The nut holds a pipette's swivelling head on its handle and is undone only in service. Take depths from the handle's foot.

The handle's coupling has a 15 mm flange whose underside is at 1 mm, an M13 × 0.75 thread from 3.5 to 8 mm and a 12 mm nose ending at 9.5 mm. The head's neck is 10 mm in diameter, with a collar 12 mm across and 1.5 mm thick. Between nose and collar an O-ring of 1.5 mm cord must be squeezed to 1.25 mm, however hard the nut is tightened.

An ejector ring with a 15.4 mm bore slides outside the nut. Held down, it uncovers only the depths from 1 to 4 mm, and the tool must reach the nut there. Ejecting tips pulls the neck down with up to 70 N while the head may turn. The pipette is steamed at 121 °C. 10,000 a year.

The O-ring's squeeze must not depend on torque, so the nut's rim tightens against the flange at 1 mm and a lip at 12.25 mm carries the collar. That leaves 12.25 − 1.5 − 9.5 = 1.25 mm for the ring.

The outside is 15 mm, which clears the ejector ring by 0.2 mm all round and leaves 1 mm of wall outside the thread. The threads engage over 4 mm, about five turns.

The lip is 1.25 mm thick with a 10.2 mm hole for the neck. In shear it sees 70 / (π × 12.2 × 1.25) = 1.5 MPa.

Hexagon flats on a 15 mm outside would be 13 mm across and leave no wall, so six 1.5 mm holes take a pin spanner. They lie 2.6 mm deep, in the strip that the ring uncovers and above the thread.

Stainless 303 bears steam and turns well. Rim, gland and lip are cut in one chucking, which keeps the 1.25 mm true; the holes are drilled in a jig.

The model, in CadQuery:

```python
"""Coupling nut. Its rim tightens on the coupling's flange. A pin spanner reaches its holes while the ejector is held down."""

import cadquery as cq

NECK_D = 10
UNION_D = 13
COUPLING_FLANGE = 1
UNION_START = 4
UNION_END = 8
COUPLING_NOSE = 9.5
THRUST_T = 1.5
RING_GAP = 1.25
GLAND_D = 12.2
THRUST_DEPTH = COUPLING_NOSE + RING_GAP + THRUST_T
UNION_OUTSIDE, UNION_SKIRT, UNION_BORE, UNION_LIP = 15, 13.1, NECK_D + 0.2, 1.25
SPANNER_D = 1.5
SPANNER_DEPTH = 2.6
SPANNER_HOLES = 6


def turned(*points):
    """Revolves an outline of (radius, height) about z."""
    return cq.Workplane("XZ").polyline(points).close().revolve(360, (0, 0, 0), (0, 1, 0))


outside, lip, end = UNION_OUTSIDE / 2, UNION_BORE / 2, -THRUST_DEPTH - UNION_LIP
nut = turned((outside, -COUPLING_FLANGE), (outside, end), (lip, end), (lip, -THRUST_DEPTH), (GLAND_D / 2, -THRUST_DEPTH), (GLAND_D / 2, -UNION_END - 1),
             (UNION_D / 2, -UNION_END - 1), (UNION_D / 2, -UNION_START), (UNION_SKIRT / 2, -UNION_START), (UNION_SKIRT / 2, -COUPLING_FLANGE))

spanner_pin = cq.Workplane("YZ", origin=(outside - 2, 0, -SPANNER_DEPTH)).circle(SPANNER_D / 2).extrude(4)
for i in range(SPANNER_HOLES):
    nut = nut.cut(spanner_pin.rotate((0, 0, 0), (0, 0, 1), (i + 0.5) * 360 / SPANNER_HOLES))

result = nut
```
